A robot's navigation camera sits in a tubular housing, and this insert holds it there and closes the rear.

Datum: the housing's centre; x toward the lens, z up.

- The housing is 164 mm long, 70 × 75 mm outside and 62 × 67 mm inside. Twelve 2.9 × 13 mm tapping screws come through its 4 mm sides at x = -40, 12 and 64, z = ±25.
- The camera is 29 mm square and weighs 130 g, with its lens on the housing's axis. Its body starts at x = 24, the 28 mm lens ends at x = 80, and M3 threads in its underside are at x = 30 and 50.
- A flat window covers the front end, held by four tapping screws at y = ±26, z = ±28.
- A 5 mm lead enters the rear, 12 mm above the axis, through a grommet.
- Screw tips emerge 1 mm from the roof at x = -62, y = ±26, and 1 mm from the floor at x = 17 and 49, y = 14.
- Outdoors, 3 g shocks. Two a year.

Shelf, window frame, rear cap and screw bosses all belong in one insert, and only two are made a year. Printing in PA12 gives them as one piece without tooling.

Four corner rails, 11 × 15 mm, run the length of the housing. They lie just where the side screws arrive, and 2.3 mm pilot holes let those screws cut their own threads. The rails leave the middle open for the camera and its lead. The insert has 0.4 mm of play on each side, so it slides in from the rear while the roof and floor screws are out; their tips would catch its front frame.

A 5 mm shelf puts the camera's axis on the housing's. The front frame is 10 mm thick, takes the window's screws and has a 44 mm opening round the 28 mm lens. At the rear, a 3 mm cap covers the housing's end. Its 12 mm lead hole widens to 18 mm behind, where the grommet's lip needs room. Two shallow pockets clear the screw tips in the roof, and those in the floor stand between the rails.

CAD program (FreeCAD, mm):

```python
"""Camera carrier. Four rails between a rear cap, the camera's shelf and the window's frame"""

import FreeCAD as App
import Part
from FreeCAD import Vector

MEDIUM = 3
THICK = 5
CLEAR = {2: 2.4, 3: 3.4, 4: 4.5, 5: 5.5, 6: 6.6, 8: 9, 16: 16.3, 22: 22.3}
TAPPING_PILOT = 2.3
LEAD_HOLE = 12
NAV_L, NAV_W, NAV_H, NAV_WALL, PRINT_PLAY = 164, 70, 75, 4, 0.4
X, Y, Z = Vector(1, 0, 0), Vector(0, 1, 0), Vector(0, 0, 1)
SIDES = (-1, 1)


def spot(x, y, z, out=Z):
    """A place on a face, with its direction pointing out of the work."""
    return Vector(x, y, z), out


def sunk(spots, depth):
    return [(point - out * depth, out) for point, out in spots]


def block(x0, x1, y0, y1, z0, z1):
    return Part.makeBox(x1 - x0, y1 - y0, z1 - z0, Vector(x0, y0, z0))


def holes(spots, d, depth):
    return [Part.makeCylinder(d / 2, depth, point, out * -1) for point, out in spots]


NAV_SIDE_SCREWS = [spot(x, s * NAV_W / 2, z, Y * s) for s in SIDES for x in (-40, 12, 64) for z in (-25, 25)]
NAV_WINDOW_SCREWS = [spot(NAV_L / 2 + MEDIUM, i * 26, j * 28, X) for i in SIDES for j in SIDES]
NAV_SHELF_Z = -14.5  # under a camera 29 square
NAV_CAMERA_SCREWS = [spot(x, 0, NAV_SHELF_Z - THICK, Z * -1) for x in (30, 50)]
NAV_LEAD_HOLE = spot(-NAV_L / 2 - MEDIUM, 0, 12, X * -1)
SHIELD_SCREWS = [spot(-62, s * 26, MEDIUM) for s in SIDES]
NAV_SHIELD_THREADS = sunk([(point + Z * (NAV_H / 2), out) for point, out in SHIELD_SCREWS], MEDIUM)

x, y, z = NAV_L / 2, NAV_W / 2 - NAV_WALL - PRINT_PLAY, NAV_H / 2 - NAV_WALL - PRINT_PLAY
carrier = block(-x, x, -y, y, -z, z)
carrier = carrier.cut(block(4 - x, x, 11 - y, y - 11, -z, z))
carrier = carrier.cut(block(4 - x, x - 10, -y, y, 15 - z, z - 15))
carrier = carrier.multiFuse([
    block(24, 56, -y, y, NAV_SHELF_Z - THICK, NAV_SHELF_Z),
    block(x - 10, x, -y, y, -z, z),
    block(-x - MEDIUM, -x, -NAV_W / 2, NAV_W / 2, -NAV_H / 2, NAV_H / 2),
]).removeSplitter()

for drills in (
    holes([spot(x, 0, 0, X)], 44, 10),
    holes([NAV_LEAD_HOLE], LEAD_HOLE, MEDIUM),
    holes(sunk([NAV_LEAD_HOLE], MEDIUM), LEAD_HOLE + 6, 4),
    holes(sunk(NAV_SIDE_SCREWS, NAV_WALL) + sunk(NAV_WINDOW_SCREWS, MEDIUM), TAPPING_PILOT, 12),
    holes(sunk(NAV_SHIELD_THREADS, NAV_WALL), 5, 3),
    holes(NAV_CAMERA_SCREWS, CLEAR[3], THICK),
):
    carrier = carrier.cut(drills)

result = carrier.removeSplitter()
Part.show(result)
```
